A controller box stands on top of a motor, and the joint between them must keep out dust and splashes to IP54. The box's foot is 81 × 46 mm with 4 mm corners. The motor's flat top below it is made of two parts whose butt joint crosses the foot, so the surface may have a small step.

From the foot's centre, lengthwise first: cable openings lie at +25.5 (14 × 24 mm) and -30 (10 × 16 mm), both on the centre line with 3.2 mm corners. Four M4 screws lie at -5.5 and +34.5, 17 mm to either side. Round each screw, a steel ring 8 mm outside and 1 mm thick sets the gap, and it should not get lost while the box is lowered. Needed: 2,000 a year.

The steel rings fix the gap at 1.0 mm, so the seal only has to fill it. Closed-cell foam of 1.5 mm is squeezed by a third, enough to follow a small step where the two motor parts meet. It asks little force of four M4 screws.

The gasket covers the whole foot, 81 × 46 mm, with both cable openings cut out at their full size, so no edge hangs into the leads' way.

The screw holes are 7.8 mm, 0.2 mm under the rings. The foam grips the rings, and gasket and rings go on as one piece. The narrowest strip, between a hole and the outer edge, is 2.1 mm.

The shape is flat and all its cuts go straight through, so a steel-rule die cuts it from sheet in one stroke.

The model, in build123d:

```python
"""Pedestal gasket.

The origin is the box's middle, so the foot's centre lies at x = -11.
Names with _AT are stations along the motor's axis, on which the box's middle is at -123.5.
"""

from build123d import *

GASKET_T = 1.5
SHIM_D, SHIM_GRIP = {3: 6, 4: 8}, 0.2  # the stops are DIN 988 rings, held in the gaskets' holes
LEAD_SLOT_AT = -109
LEAD_SLOT = (14, 24)
ENCODER_SLOT_AT, ENCODER_SLOT = -164.5, (10, 16)
BOX_AT = -123.5
PEDESTAL, PEDESTAL_X, PEDESTAL_R = (81, 46), -11, 4
PEDESTAL_SCREWS_AT = (-140, -100)
PEDESTAL_SCREW_Y = 17
PEDESTAL_SPOTS = [(at - BOX_AT, side * PEDESTAL_SCREW_Y) for at in PEDESTAL_SCREWS_AT for side in (1, -1)]
PEDESTAL_WINDOWS = [(LEAD_SLOT_AT - BOX_AT, LEAD_SLOT), (ENCODER_SLOT_AT - BOX_AT, ENCODER_SLOT)]
SLOT_R = 3.2  # corners of the cable openings

with BuildPart() as gasket:
    with BuildSketch():
        with Locations((PEDESTAL_X, 0)):
            RectangleRounded(*PEDESTAL, PEDESTAL_R)
        for x, size in PEDESTAL_WINDOWS:
            with Locations((x, 0)):
                RectangleRounded(*size, SLOT_R, mode=Mode.SUBTRACT)
        with Locations(*PEDESTAL_SPOTS):
            Circle((SHIM_D[4] - SHIM_GRIP) / 2, mode=Mode.SUBTRACT)
    extrude(amount=GASKET_T)

result = gasket.part
```
